- A link between two lockable tilt joints. Their level axes cross at right angles, 62 mm apart.
- Both joints: mating halves are 35 mm discs, 12 mm thick, with 36 radial teeth of 60 degrees from radius 13 to the rim. With the link upright, the lower neighbour has a gap 2.5 degrees above level in front, the upper one 2.5 degrees below level on the arm's side.
- Lower joint: the neighbour's disc lies on the arm's side. It brings a journal, 19.97 mm across and 11.5 mm above the tooth plane, and round it a land 26 mm across and 0.7 high. A 5 mm pin at radius 10, 15 degrees below level in front, stands 9.5 above the plane. Travel is 50 degrees.
- Upper joint: the neighbour has a 20 mm bore and a slot for a 5 x 18 mm pin at radius 10, which this part holds 20 degrees above level on the arm's side. An M8 spindle comes from behind. Its head, 10 mm across and 3 high, moves 1.6 mm.
- Load: 60 N m in any direction.
- Wiped daily.
- Yearly need: 400.

One solid piece carries both joints, since a weld between two toothed discs would upset their angle. I turn the 20 mm stem with its flares from 16MnCr5 bar, mill the discs, then tumble and plate it.

The lower disc has a 20 mm bore, a relief 1 mm deep for the neighbour's land, and an arc slot 10 mm deep for the pin. The upper disc carries a 19.97 mm journal, a reamed pin hole and an M8 thread 17.9 mm long. Behind the thread, a 10.5 mm hole 5.6 deep leaves the spindle's head its 1.6 mm.

Beside each mating disc half of the stem has to end. I stop it 22 mm from the axis, clear of the 17.5 mm rim, with a 4 mm radius in the corner. This is the weak place: at an estimated 445 mm³, 60 N m gives 135 MPa.

The part in build123d (millimetres):

```python
"""Middle knuckle."""

import functools
from math import cos, pi, radians, sin, sqrt, tan
from build123d import *

X, Y, Z = Vector(1, 0, 0), Vector(0, 1, 0), Vector(0, 0, 1)
PITCH = {2: 0.4, 3: 0.5, 4: 0.7, 5: 0.8, 6: 1, 8: 1.25, 10: 1.5}
LEAD_IN = 0.5
POINT = 0.3  # height of a drill's point, as a share of its diameter
LOWER_TILT_Z, UPPER_TILT_Z = 551, 613
TILT_SPAN = UPPER_TILT_Z - LOWER_TILT_Z
DISC_D, DISC_T, STEM_D, NECK_R = 35, 12, 20, 5.5
FLARE_D, FLARE_AT, SHOULDER, SHOULDER_R = 34, 19, 22, 4  # each stem flares into its disc, and ends beside the other disc in a radius
LOWER_RANGE, UPPER_RANGE = (-40, 10), (-10, 50)
JOURNAL_D, JOURNAL_PLAY, JOURNAL_TOP, JOURNAL_R = 20, 0.03, 11.5, 1  # H7/f6; it is the axle, and bears the overhang of all that stands above while the joint is slack
SERRATIONS, SERRATION_ANGLE, SERRATION_R, SERRATION_TOP, DISC_RELIEF = 36, 60, (13, DISC_D / 2 + 0.3), 0.7, 1
TILT_PIN_D = 5
TILT_PIN_IN = 8.5
TILT_SLOT_DEPTH = 10
SPINDLE_D = 8
SPINDLE_SINK = (10.5, 5.6)


def polar(r, angle):
    return r * cos(radians(angle)), r * sin(radians(angle))


def facing(at, way, x_dir=None):
    """A place whose z points along way."""
    return Location(Plane(origin=at, z_dir=way, x_dir=x_dir))


def stepped(start, *steps, inside=False):
    """A turned outline as (diameter, z), from (diameter, z it ends at[, chamfer at its start, at its end]); corners that stand out are chamfered."""
    points, way = [], 1 if inside else -1
    for k, (d, end, *own) in enumerate(steps):
        proud = [not 0 <= j < len(steps) or way * (steps[j][0] - d) > 2 * LEAD_IN for j in (k - 1, k + 1)]
        a, b = own or [LEAD_IN * p for p in proud]
        points += [(d + 2 * way * a, start), (d, start + a)] if a else [(d, start)]
        points += [(d, end - b), (d + 2 * way * b, end)] if b else [(d, end)]
        start = end
    return points


def revolved(outside, inside=(), mode=Mode.ADD, at=Location()):
    """Revolves the section between two outlines about z."""
    inside = list(inside) or [(0, outside[0][1])]
    if inside[0][0] and inside[0][1] != outside[0][1]:
        inside = [(0, outside[0][1]), (0, inside[0][1])] + inside
    points = list(outside) + ([(0, outside[-1][1])] if inside[-1][1] != outside[-1][1] else []) + inside[::-1]
    points = [(d / 2, z) for k, (d, z) in enumerate(points) if (d, z) != points[k - 1]]
    with BuildSketch(Plane(at * Plane.XZ.location)) as section:
        Polygon(*points, align=None)
    revolve(section.sketch, Axis(at.position, Plane(at).z_dir), mode=mode)


def hole(at, along, d, depth, **more):
    return {"at": tuple(Vector(at)), "along": tuple(Vector(along)), "d": d, "depth": depth, **more}


def tapped(at, along, size, depth, through=False):
    """A tapped hole: depth of full thread, or the thickness that it goes through."""
    depth += 2 * PITCH[size] * through
    return hole(at, along, round(size - PITCH[size] + 0.001, 1), round(depth + 1.5 * PITCH[size] + 0.1, 1), tap=size, tap_depth=depth)


def hole_outline(h):
    d, depth = h.get("ream", h["d"]), h["depth"]
    mouth = [(h["tap"], 0), (h["tap"], h["tap_depth"]), (d, h["tap_depth"])] if "tap" in h else [(d, 0)]
    if "countersink" in h:
        mouth = [(h["countersink"], 0), (mouth[0][0], (h["countersink"] - mouth[0][0]) / 2)] + mouth[1:]
    return mouth + [(d, depth), (0, depth + POINT * d)]


def drill(holes):
    for h in holes:
        revolved(hole_outline(h), mode=Mode.SUBTRACT, at=facing(h["at"], h["along"]))


def peg(at, way, d, length, mode=Mode.ADD):
    with Locations(facing(at, way)):
        Cylinder(d / 2, length, align=(Align.CENTER, Align.CENTER, Align.MIN), mode=mode)


def arc_slot(r, middle, sweep_angle, width):
    with BuildSketch() as slot:
        SlotArc(Edge.make_three_point_arc(*(polar(r, middle + k * sweep_angle / 2) for k in (-1, 0, 1))), width)
    return slot.sketch


WAIST = Vector(STEM_D / 2 + NECK_R, -sqrt((DISC_D / 2 + NECK_R) ** 2 - (STEM_D / 2 + NECK_R) ** 2))  # centre of the hollow between rim and neck
WAIST_TOUCH = WAIST * (DISC_D / (DISC_D + 2 * NECK_R))


def disc_outline():
    """A knuckle's disc with its neck toward -y."""
    with BuildSketch() as outline:
        with BuildLine():
            ThreePointArc((-WAIST_TOUCH.X, WAIST_TOUCH.Y), (0, DISC_D / 2), WAIST_TOUCH)
            for x in (-1, 1):
                ThreePointArc((x * WAIST_TOUCH.X, WAIST_TOUCH.Y), (x * STEM_D / 2, WAIST.Y), (x * WAIST.X, WAIST.Y - NECK_R))
            Polyline((WAIST.X, WAIST.Y - NECK_R), (WAIST.X, -DISC_D), (-WAIST.X, -DISC_D), (-WAIST.X, WAIST.Y - NECK_R))
        make_face()
    return outline.sketch


def flare_start(stem_d):
    """How far from the disc's middle a stem begins to flare."""
    return FLARE_AT + (FLARE_D - stem_d) / 2


def serration_depth(r):
    return pi * r / (2 * SERRATIONS) / tan(radians(SERRATION_ANGLE / 2))


GROOVE_R = (SERRATION_R[0] - 0.5, SERRATION_R[1])


def serration_groove():
    """A V along x that deepens outward and ends in the cutter's cone."""
    points, top = [], SERRATION_TOP + 0.3
    for r, angles in zip(GROOVE_R, (range(90, 271, 30), range(-90, 91, 30))):
        points += [(r, 0, -serration_depth(r))] + [Vector(r, 0, top) + Vector(polar((top + serration_depth(r)) * tan(radians(SERRATION_ANGLE / 2)), a)) for a in angles]
    with BuildPart() as groove:
        ConvexPolyhedron(points)
    return groove.part


SERRATION_ANGLES = [(k + 0.25) * 360 / SERRATIONS for k in range(SERRATIONS)]
SPINDLE_HOLE = tapped((0, 0, JOURNAL_TOP), -Z, SPINDLE_D, JOURNAL_TOP + DISC_T - SPINDLE_SINK[1], True)


def tilt_slot(travel):
    return JOURNAL_D / 2, 0, travel[1] - travel[0] - 1, TILT_PIN_D + 0.2


def tilt_pin_at(travel):
    return polar(JOURNAL_D / 2, sum(travel) / 2)


def tilt_pin_hole(travel):
    return hole((*tilt_pin_at(travel), JOURNAL_TOP), -Z, TILT_PIN_D - 0.2, JOURNAL_TOP + TILT_PIN_IN + 1, ream=TILT_PIN_D - 0.02)


@functools.cache
def knuckle_disc(stem_d, travel, bored):
    """Half of a rosette joint with its neck, teeth toward +z. One half carries the journal and the stop pin; the bored half has the pin's slot."""
    with BuildPart() as disc:
        extrude(Plane.XY.offset(-DISC_T) * disc_outline(), amount=DISC_T + JOURNAL_TOP, dir=Z)
        with BuildSketch():
            with Locations((0, -flare_start(stem_d))):
                Rectangle(DISC_D, 2 * DISC_D, align=Align.MIN)
            with Locations((FLARE_D / 2, -flare_start(stem_d))):
                Circle((FLARE_D - stem_d) / 2, mode=Mode.SUBTRACT)
            with Locations((FLARE_D / 2, -FLARE_AT)):
                Rectangle(DISC_D, DISC_D, align=(Align.MIN, Align.MAX), mode=Mode.SUBTRACT)
        revolve(axis=Axis.Y, mode=Mode.INTERSECT)
        with BuildSketch(Plane.YZ) as room:
            with Locations((-SHOULDER, SERRATION_TOP)):
                Rectangle(2 * SHOULDER, DISC_D, align=Align.MIN)
            fillet(room.vertices().sort_by_distance((-SHOULDER, 0))[0], SHOULDER_R)
        extrude(amount=DISC_D, both=True, mode=Mode.SUBTRACT)
        if bored:
            peg((0, 0, -DISC_RELIEF), Z, 2 * SERRATION_R[0], DISC_T, Mode.SUBTRACT)
            revolved(stepped(-DISC_T, (JOURNAL_D, -DISC_RELIEF, 0, LEAD_IN), inside=True), mode=Mode.SUBTRACT)
            extrude(arc_slot(*tilt_slot(travel)), amount=TILT_SLOT_DEPTH, dir=-Z, mode=Mode.SUBTRACT)
        else:
            with BuildSketch(Plane.XZ) as journal:
                r = (JOURNAL_D - JOURNAL_PLAY) / 2
                Polygon((0, 0), (SERRATION_R[0], 0), (SERRATION_R[0], SERRATION_TOP), (r, SERRATION_TOP), (r, JOURNAL_TOP), (0, JOURNAL_TOP), align=None)
                fillet(journal.vertices().sort_by_distance((r, SERRATION_TOP))[0], JOURNAL_R)
                chamfer(journal.vertices().sort_by_distance((r, JOURNAL_TOP))[0], 0.3)
            revolve(axis=Axis.Z)
            drill([SPINDLE_HOLE, tilt_pin_hole(travel)])
            peg((0, 0, -DISC_T), Z, *SPINDLE_SINK, Mode.SUBTRACT)
        groove = serration_groove()
        add([groove.rotate(Axis.Z, a) for a in SERRATION_ANGLES], mode=Mode.SUBTRACT)
    return disc.part


MIDDLE_DISCS = [(facing((0, 0, 0), X, -Y), LOWER_RANGE, True), (facing((0, 0, TILT_SPAN), -Y, X), UPPER_RANGE, False)]
MIDDLE_STEM = stepped(flare_start(STEM_D), (STEM_D, TILT_SPAN - flare_start(STEM_D), 0, 0))
stem = MIDDLE_STEM
stem_d = STEM_D
discs = MIDDLE_DISCS

with BuildPart() as piece:
    revolved(stem)
    for place, travel, bored in discs:
        add(place * knuckle_disc(stem_d, travel, bored))

result = piece.part
```
